A holding brake squeezes a friction disc between two plates. This piece is the disc's core: it carries a friction ring on each face and turns with a toothed hub.

1. Friction rings: 46 outside, 30 inside, 2.5 mm thick, each on 0.05 mm of adhesive. The finished disc is 7.0 mm thick.
2. Hub: ten teeth with 20 degree flanks, 3.6 mm wide at 23 diameter, tips at 25, roots at 21. The disc slides on it.
3. Torque 3 N m; play at the hub no more than 0.6 degrees.
4. Three fixed posts of 7 mm diameter stand round the disc, 27.3 mm from the axis and 120 degrees apart. It must not touch them when running, nor hang more than 1.2 mm off centre between them before the hub enters from the front.
5. Speed to 4,500 rpm; 20,000 a year.

The rings and adhesive take 5.1 of the 7.0 mm, so the carrier is 1.9 thick. That suits stamping in DC01.

Its diameter answers two demands. At 46.5 it supports the whole friction ring and runs 0.55 clear of the posts. Hanging between two of them it drops only 1.1 mm, so the hub can still catch it.

The toothed hole follows the hub with 0.05 mm on each flank: 0.1 mm at a radius of 11.5 is half a degree. Tips and roots have 0.2, so only the flanks carry load and centre the disc. On ten teeth 3 N m makes 26 N each, little even for a thin plate.

Hole and rim are cut in one stroke of a compound die, which keeps them concentric. The rounded edge that the die leaves, 0.25 mm, faces forward and helps the hub in.

The part in build123d (millimetres):

```python
"""Disc carrier."""

from math import cos, radians, sin, tan
from build123d import *

CARRIER_T, CARRIER_D, CARRIER_ROLL = 1.9, 46.5, 0.25  # it runs clear of the posts, and sags between them no further than the hub's lead-in catches; its toothed hole has the die's roll in front
HUB_TEETH, HUB_ROOT, HUB_TIP, HUB_TOOTH = 10, 21, 25, 3.6
SPLINE_PLAY, SPLINE_ROOM = 0.05, 0.2  # on a flank, which gives half a degree of backlash, and over tips and roots


def slope(angle):
    return tan(radians(angle))


def polar(radius, angle):
    return radius * cos(radians(angle)), radius * sin(radians(angle))


def turned(point, angle):
    """A corner (x, y) or (x, y, radius), turned about the origin."""
    c, s = polar(1, angle)
    return (point[0] * c - point[1] * s, point[0] * s + point[1] * c, *point[2:])


def figure(corners, plane=Plane.XY):
    """A closed sketch through corners (x, y); a third number rounds that corner."""
    with BuildSketch() as sketch:
        with BuildLine():
            Polyline(*[c[:2] for c in corners], close=True)
        make_face()
        for radius in sorted({c[2] for c in corners if len(c) > 2}):
            spots = [Vector(c[:2]) for c in corners if c[2:] == (radius,)]
            fillet([v for v in sketch.vertices() if any((Vector(v) - s).length < 1e-6 for s in spots)], radius)
    face = sketch.sketch.face()
    return plane * (face if face.normal_at().Z > 0 else -face)


def spline_corners(wider=0.0, further=0.0):
    """The hub's teeth with 20 degree flanks, one of them pointing to +y; each flank lies wider, and tips and roots further out, by so much."""
    root, tip, middle = HUB_ROOT / 2 + further - 0.3, HUB_TIP / 2 + further - 0.1, (HUB_ROOT + HUB_TIP) / 4
    flank = [(u, HUB_TOOTH / 2 + wider + (middle - u) * slope(20), 0.5) for u in (root, tip)]
    tooth = [(u, -v, r) for u, v, r in flank] + flank[::-1]
    return [turned(c, 90 + 360 / HUB_TEETH * k) for k in range(HUB_TEETH) for c in tooth]


teeth, mouth = spline_corners(SPLINE_PLAY, SPLINE_ROOM), spline_corners(SPLINE_PLAY + CARRIER_ROLL, SPLINE_ROOM + CARRIER_ROLL)
with BuildPart() as carrier:
    with BuildSketch():
        Circle(CARRIER_D / 2)
        add(figure(teeth), mode=Mode.SUBTRACT)
    extrude(amount=CARRIER_T)
    loft([figure(mouth), figure(teeth, Plane.XY.offset(CARRIER_ROLL))], ruled=True, mode=Mode.SUBTRACT)

result = carrier.part
```
